In a toy's clockwork motor this part separates the governor gears below from a flat spiral mainspring above, and houses the spring. Heights are from the rim of the motor base it lies on, positions from the 2 mm winding shaft, whose foot is at -0.7: three 1.2 mm pins end at -0.1, at (0, 5.5), (3.6, -3.4) and (-4, -3.4), and need holding in place, with gears on them up to -1.2; 1.8 mm pegs rise 3.8 mm at (±9.6, 9.9) and (0, -13.4), where the cover's 3.8 mm legs also stand. The spring is 4 mm wide and 19.4 mm across, and its outer end is a hook of 0.9 mm inside radius, centred 10.6 mm from the shaft, that pulls with 5 N; a gear runs above it at 5.45, a 2.3 mm spindle passes at (0, 15.5), and 200,000 are needed yearly.

Everything grows from a 1 mm plate, moulded in ABS so that it can be cemented to the pegs. The plate ends at y 12, in front of the spindle.

Below it, bosses with blind 1.3 mm holes hold the pins' tops and shut them in. The pins alone locate the part: the holes for the pegs are 2 mm, so the two sets cannot fight. The shaft runs in a 2.15 mm hole, which a boss lengthens to 1.7 mm.

Above, a round wall of 9.7 mm inside radius and 4.3 mm height holds the spring. It breaks off at a 1.7 mm post, with a 1 mm gap for the strip, so the hook can swivel on the post but not hop off. At half height, 5 N gives about 22 MPa at the post's foot.

The wall's foot is rounded R0.5 outside but only R0.25 inside, because a larger round would lift the spring's outer coil.

The model, in build123d:

```python
"""Divider. The motor base's rim is at z = 15.6; the mast is the winding shaft, on x = y = 0, and the crown spindle is the 2.3 mm one."""

from math import cos, radians, sin, tan
from build123d import *

DRAFT = 1
SHAFT_HOLE, SHAFT_CHAMFER = 2.15, 0.2
LEAD_IN = 0.3
CORNER_R, ROOT_R = 0.5, 0.25  # inside corners: half a wall between walls, a quarter at the roots of ribs
MODULE, FINE_MODULE = 0.5, 0.4  # the fine teeth are those from the governor gear to the star wheel
MAIN_TEETH = 42
SPINDLE_TEETH = 20
RIM_TEETH, GOVERNOR_TEETH, PINION_TEETH = 30, 38, 10
REAR_Y = MODULE * (MAIN_TEETH + SPINDLE_TEETH) / 2
MAST_Z = 14.9
CASE_WALL = 1
DIVIDER_Z = 15.6
DIVIDER_REAR = 12
CASE_R = 12.4
TAIL_R = 9.3
EAR_AT = [(9.6, 9.9), (-9.6, 9.9), (0, -13.4)]
EAR_D = 3.8
EAR_HOLE = 2
PIN_GUIDE = 1.3
PIN_BOSS_D = 3.2
TRAIN_TOP = 14.55
CHAMBER_Z = DIVIDER_Z + CASE_WALL
CHAMBER_R, CHAMBER_H, CHAMBER_WALL = 9.7, 4.3, 1.1
CHAMBER_TOP = CHAMBER_Z + CHAMBER_H
HOOK_POST_D, HOOK_GAP = 1.7, 1
SPRING_T = 0.2
OUTER_HOOK_R = 1
STAR_BEARING = 292
ANCHOR_BEARING = 180
ANCHOR_DISTANCE = 7.6


def polar(r, angle, centre=(0, 0)):
    return centre[0] + r * cos(radians(angle)), centre[1] + r * sin(radians(angle))


CROWN_AT = (0, REAR_Y)
GOVERNOR_AT = polar(MODULE * (RIM_TEETH + PINION_TEETH) / 2, 270, CROWN_AT)
STAR_AT = polar(FINE_MODULE * (GOVERNOR_TEETH + PINION_TEETH) / 2, STAR_BEARING, GOVERNOR_AT)
ANCHOR_AT = polar(ANCHOR_DISTANCE, ANCHOR_BEARING, STAR_AT)
PIN_AT = [GOVERNOR_AT, STAR_AT, ANCHOR_AT]


def level(z):
    return Plane.XY.offset(z)


def facing_front(y):
    """Sketch plane with x across and y up, whose normal points forward."""
    return Plane.XZ.offset(-y)


def discs(places, d, z):
    with BuildSketch(level(z)) as sketch:
        with Locations(*places):
            Circle(d / 2)
    return sketch.sketch


def case_sections(z, grow=0, ears=True, tail_r=TAIL_R):
    """The motor case's outline as its drum, its tail and its ears."""
    with BuildSketch(level(z)) as tail:
        with Locations((0, REAR_Y / 2)):
            SlotCenterToCenter(REAR_Y, 2 * (tail_r + grow), rotation=90)
    return [discs([(0, 0)], 2 * (CASE_R + grow), z), tail.sketch] + [discs(EAR_AT, EAR_D + 2 * grow, z)] * ears


def turned(points):
    """An upright section of (radius, z), to revolve about z or to draw out as a rib."""
    with BuildSketch(Plane.XZ) as sketch:
        Polygon(*points, align=None)
    return sketch.sketch


def roots(builder, z):
    """The edges along which ribs and bosses stand on a wall's face at height z."""
    faces = [face for face in builder.faces().filter_by(Plane.XY) if abs(face.center().Z - z) < 0.01]
    return ShapeList(edge for face in faces for wire in face.inner_wires() for edge in wire.edges())


def lead_in(places, d, z, way, size=LEAD_IN):
    """Chamfers the mouths of holes that run up (way 1) or down (way -1) from height z."""
    extrude(discs(places, d + 2 * size, z), way * 1.5 * size, taper=45, mode=Mode.SUBTRACT)


def pegs(places, d, z, length):
    """Drafted pegs with a lead-in at their tips."""
    top = d / 2 - length * tan(radians(DRAFT / 2))
    with BuildPart(mode=Mode.PRIVATE) as peg:
        revolve(turned([(0, z), (d / 2, z), (top, z + length - LEAD_IN), (top - LEAD_IN, z + length), (0, z + length)]), Axis.Z)
    return [Pos(*place) * peg.part for place in places]


SPRING_R = CHAMBER_R - 0.6 * SPRING_T
HOOK_POST_AT = (SPRING_R + OUTER_HOOK_R, 0)

with BuildPart() as divider:
    for section in case_sections(DIVIDER_Z):
        extrude(section, CASE_WALL)
    split(bisect_by=facing_front(DIVIDER_REAR))  # the crown spindle passes behind it
    # Spring chamber; its wall has a gap, and ends there in a round post that the outer hook swivels on
    extrude(discs([(0, 0)], 2 * (CHAMBER_R + CHAMBER_WALL), CHAMBER_Z), CHAMBER_H, taper=DRAFT)
    extrude(discs([(0, 0)], 2 * CHAMBER_R, CHAMBER_Z), CHAMBER_H, taper=-DRAFT / 2, mode=Mode.SUBTRACT)
    lead_in([(0, 0)], 2 * CHAMBER_R, CHAMBER_TOP, -1)
    with BuildSketch(level(CHAMBER_Z)):
        with Locations(HOOK_POST_AT):
            Rectangle(2 * HOOK_POST_D, HOOK_POST_D / 2 + HOOK_GAP, align=(Align.CENTER, Align.MIN))
    extrude(amount=CHAMBER_H, taper=-DRAFT / 2, mode=Mode.SUBTRACT)
    # The wall's foot is rounded; less so inside, where the round passes under the spring's edge
    fillet(roots(divider, CHAMBER_Z).filter_by(GeomType.CIRCLE).group_by(SortBy.RADIUS)[-1], CORNER_R)
    fillet(roots(divider, CHAMBER_Z).filter_by(GeomType.CIRCLE).group_by(SortBy.RADIUS)[0], ROOT_R)
    add(pegs([HOOK_POST_AT], HOOK_POST_D, CHAMBER_Z, CHAMBER_H))
    # The mast's bearing, guides for the tops of the pins, and holes for the base's pegs
    extrude(discs(PIN_AT, PIN_BOSS_D, DIVIDER_Z), TRAIN_TOP - DIVIDER_Z)
    extrude(discs([(0, 0)], SHAFT_HOLE + 2 * CASE_WALL, DIVIDER_Z), MAST_Z - DIVIDER_Z)
    for places, d, top in (([(0, 0)], SHAFT_HOLE, CHAMBER_Z), (PIN_AT, PIN_GUIDE, DIVIDER_Z), (EAR_AT, EAR_HOLE, CHAMBER_Z)):
        extrude(discs(places, d, TRAIN_TOP), top - TRAIN_TOP, mode=Mode.SUBTRACT)
    lead_in(PIN_AT, PIN_GUIDE, TRAIN_TOP, 1)
    lead_in(EAR_AT, EAR_HOLE, DIVIDER_Z, 1, SHAFT_CHAMFER)
    lead_in([(0, 0)], SHAFT_HOLE, CHAMBER_Z, -1)

result = divider.part
```
